- One of four posts that hold a live metal tray above the earthed floor of a vacuum chamber, and lead the tray's heat into that floor.
- Datum: the bottom of its seat in the floor, a recess 41 across and 0.5 deep.
- Tray underside: 18.5 above the datum.
- An earthed M4 screw runs up the axis from the floor. An insulating bush, 8 across, reaches 6 down into the post's top round that screw.
- A spring on the screw clamps tray and post with 500 N; tray and work add 20 N at most.
- Heat: 50 W through each post, with no more than 70 K between tray and floor, joints included.
- Voltage: 800 V peak in a run, 1,600 V before the plasma strikes.
- Vacuum, oxygen and CF4 plasma; no trapped air.
- 600 a year.

The post must insulate and conduct heat at once, and alumina does both. I fill the seat: 40 mm across with an 8.4 mm bore for the bush gives 1,200 mm². At about 25 W/m·K that is 25 × 0.0012 / 0.0185 ≈ 1.6 W/K, so 50 W drops some 31 K in the ceramic and leaves the rest for the two joints.

Those joints count as much as the material. The ring is pressed and fired, then both ends are ground flat to a height of 18.5.

It is loaded only in compression, 500 / 1,200 ≈ 0.4 MPa, which suits a brittle part. All circular edges are chamfered 0.5 against chipping. A groove 3 wide and 1.5 deep crosses the foot, so that air in the bore can escape when the chamber is pumped.

The model, in build123d:

```python
"""Tray standoff. A ring with ground ends, loaded only in compression; the groove in its foot lets the air out of its bore."""

from build123d import *

SHEET = 1.5  # thickness of the gas plate under the chamber's roof
AXIS_Z = 158
ROOM_H = 89
FLOOR_Z = AXIS_Z - ROOM_H / 2
ROOF_Z = AXIS_Z + ROOM_H / 2
TRAY_T = 6
TRAY_CLEAR = 63.5
TRAY_Z = ROOF_Z - SHEET - TRAY_CLEAR
STANDOFF_D = 40
STANDOFF_BORE = 8.4
STANDOFF_EDGE = 0.5
STANDOFF_VENT = (3, 1.5)
STANDOFF_SUNK = 0.5
STANDOFF_H = TRAY_Z - TRAY_T - FLOOR_Z + STANDOFF_SUNK
UP = (Align.CENTER, Align.CENTER, Align.MIN)
CUT = Mode.SUBTRACT

with BuildPart() as post:
    Cylinder(STANDOFF_D / 2, STANDOFF_H, align=UP)
    Hole(STANDOFF_BORE / 2)
    chamfer(post.edges().filter_by(GeomType.CIRCLE), STANDOFF_EDGE)
    Box(STANDOFF_D, *STANDOFF_VENT, align=UP, mode=CUT)

result = post.part
```
